This propeller drives a hydrofoil boat from the tail of an aluminium leg. Datum: the front face of its hub, on the shaft's axis.

- It takes 92 N·m at 2000 rpm, and 145 N·m at peak, with up to 2.4 kN of thrust.
- The boat cruises at 9 m/s. Seen from astern the shaft turns anticlockwise.
- The shaft's seat is 20 mm in diameter and ends 66 mm behind the datum. It has a 6 x 6 x 56 mm key.
- A 44 mm washer bears on the front. An M16 nut with a 30 mm washer clamps the back.
- Swept diameter: up to 450 mm.
- Always in sea water, with a zinc on the shaft's end.
- It comes off with hand tools.
- One a year.

- **Material and process:** a casting would need a pattern for one piece a year. I mill it from both sides of a 70 mm 6061-T6 plate and paint it. Aluminium also suits the leg better than bronze, which would drive corrosion.
- **Blades:** three, left-handed, 400 mm across with 400 mm pitch. With a fifth lost to slip, 9 m/s needs about 1690 rpm, which leaves revs in hand.
- **Roots:** at peak load each blade bends with about 72 N·m on a section of 54 x 11.7 mm, or 100 MPa of 240. A 6.5 mm fillet eases the step into the hub. Toward the tip the blades thin to 2.6 mm.
- **Hub:** 64 mm in diameter and 68 long, 2 mm more than the seat, so that the nut clamps the hub and not the shaft's shoulder. The keyway is broached. At peak its side bears about 116 MPa.

The model, in build123d:

```python
"""Propeller. Left-handed, about z, which points aft."""

import math
from build123d import *

PROP_D = 400
PROP_PITCH = 400
PROP_HUB = (64, 68)
BLADES = 3
BLADE = [(24, 48, 12), (60, 76, 10.5), (100, 94, 8.5), (140, 96, 6.5), (170, 78, 4.8), (190, 48, 3.4), (PROP_D / 2, 18, 2.6)]  # radius, chord, thickness
BLADE_CAMBER, BLADE_FILLET = 0.25, 6.5  # as a share of the thickness; at the hub
KEYS = {"pinion": (5, 5, 40), "sleeve": (5, 5, 40), "coupling": (5, 5, 40), "motor": (8, 7, 36), "wheel": (8, 7, 36), "propeller": (6, 6, 56)}  # DIN 6885 A
UP = (Align.CENTER, Align.CENTER, Align.MIN)


def circle_of(pcd, count, start=0):
    return [(pcd / 2 * math.cos(a), pcd / 2 * math.sin(a)) for a in (math.radians(start + 360 * k / count) for k in range(count))]


def key_floor(name, shaft_d):
    return shaft_d / 2 - KEYS[name][1] / 2 - 0.5


def keyway(name, shaft_d, start=-200):
    """Through a hub about z, on its +x side."""
    wide, high, _ = KEYS[name]
    with Locations((0, 0, start)):
        Box(key_floor(name, shaft_d) + high + 0.3, wide, 400, align=(Align.MIN, Align.CENTER, Align.MIN), mode=Mode.SUBTRACT)


def blade_section(radius, chord, thick):
    """A cambered ellipse, set at the pitch of that radius."""
    angle = math.atan(PROP_PITCH / (2 * math.pi * radius))
    along, back = Vector(0, math.cos(angle), -math.sin(angle)), Vector(0, -math.sin(angle), -math.cos(angle))
    points = [Vector(radius, 0, PROP_HUB[1] / 2) + along * (chord / 2 * u) + back * (thick * (v / 2 + BLADE_CAMBER * v * v)) for u, v in circle_of(2, 16, -90)]
    return Wire([Edge.make_spline(points, periodic=True, parameters=list(range(len(points) + 1)))])


def propeller_blade():
    return Solid.make_loft([blade_section(*row) for row in BLADE])


with BuildPart() as propeller:
    Cylinder(PROP_HUB[0] / 2, PROP_HUB[1], align=UP, rotation=(0, 0, 60))
    with PolarLocations(0, BLADES):
        add(propeller_blade())
    hub = propeller.faces().filter_by(GeomType.CYLINDER)[0]
    fillet([edge for root in hub.inner_wires() for edge in root.edges()], BLADE_FILLET)
    Hole(10)
    keyway("propeller", 20)

result = propeller.part
```
